The pan-tilt camera of an unmanned vehicle stands on a hollow steel crossbar. A piece is needed between the bar and the camera's riser, to locate the riser and widen its footing.

Datum: the camera's vertical axis; x along the bar.

- Bar: 100 mm wide, top wall 2.5 mm thick, with a 24 mm cable hole on the axis.
- Riser above: 116 mm across, with a spigot 39.6 mm across and 5 mm long pointing down.
- Four M8 screws pass at x ±62, y ±32. Round each, a steel spacer 13 mm across stands on this piece.
- Camera: 6.4 kg, allow 3 g sideways, 190 N acting 197 mm above.
- Rain and sun; 25 a year.

A flat plate does it: 6061 aluminium, 6 mm thick, laser-cut and powder-coated. The thickness comes from the spigot, which is 5 mm long and so stops 1 mm short of the bar.

The middle hole is 40 mm, an easy fit on the 39.6 mm spigot, and lets the cable through. The four screw holes are 9 mm.

At 150 x 110 mm the plate carries the spacers with 6.5 mm to spare at its ends. Across the bar it overhangs by only 5 mm a side, so nearly all of it is backed by steel. The sideways load makes 190·197/64 = 585 N on a pair of screws, which is small for M8. The corners are rounded to 6 mm.

The model, in build123d:

```python
"""Head plate."""

from collections import namedtuple
from build123d import *

PITCH = {3: 0.5, 4: 0.7, 5: 0.8, 6: 1, 8: 1.25, 10: 1.5, 12: 1.75, 14: 1.5, 16: 2, 20: 2.5}  # M14 is a fine thread, the others are coarse
CORE = {3: 2.5, 4: 3.3, 5: 4.2, 6: 5, 8: 6.8, 10: 8.5, 12: 10.2, 14: 12.5, 16: 14, 20: 17.5}
CLEAR = {3: 3.4, 4: 4.5, 5: 5.5, 6: 6.6, 8: 9, 10: 11, 12: 12.5, 16: 16.5}
HEAD_BOLTS = [(x, y) for x in (-62, 62) for y in (-32, 32)]
HEAD_PLATE = (150, 110, 6)
HEAD_PILOT = 40
DOWN = (0, 0, -1)
Bore = namedtuple("Bore", "at along d depth kind", defaults=("plain",))  # kind: plain, stopped, reamed, tapped (through) or blind (tapped)


def from_top(spots, z, d, depth, kind="plain"):
    return [Bore((x, y, z), DOWN, d, depth, kind) for x, y in spots]


def drill(bores):
    cutters = []
    for b in bores:
        mouth = Plane(b.at, z_dir=b.along)
        if b.kind == "blind":
            cutters += [Solid.make_cylinder(b.d / 2, b.depth, mouth), Solid.make_cylinder(CORE[b.d] / 2, b.depth + 3 * PITCH[b.d], mouth)]
        else:
            cutters.append(Solid.make_cylinder(b.d / 2, b.depth + 1, mouth.offset(-1)))
        if b.kind == "stopped":
            cutters.append(Solid.make_cone(b.d / 2, 0, 0.3 * b.d, mouth.offset(b.depth)))
    add(cutters, mode=Mode.SUBTRACT)


def plate(w, d, t, r=0, bores=()):
    with BuildPart() as piece:
        with BuildSketch():
            RectangleRounded(w, d, r) if r else Rectangle(w, d)
        extrude(amount=t)
        if bores:
            drill(bores)
    return piece.part


result = plate(*HEAD_PLATE, 6, from_top(HEAD_BOLTS, HEAD_PLATE[2], CLEAR[8], HEAD_PLATE[2]) + from_top([(0, 0)], HEAD_PLATE[2], HEAD_PILOT, HEAD_PLATE[2]))
```
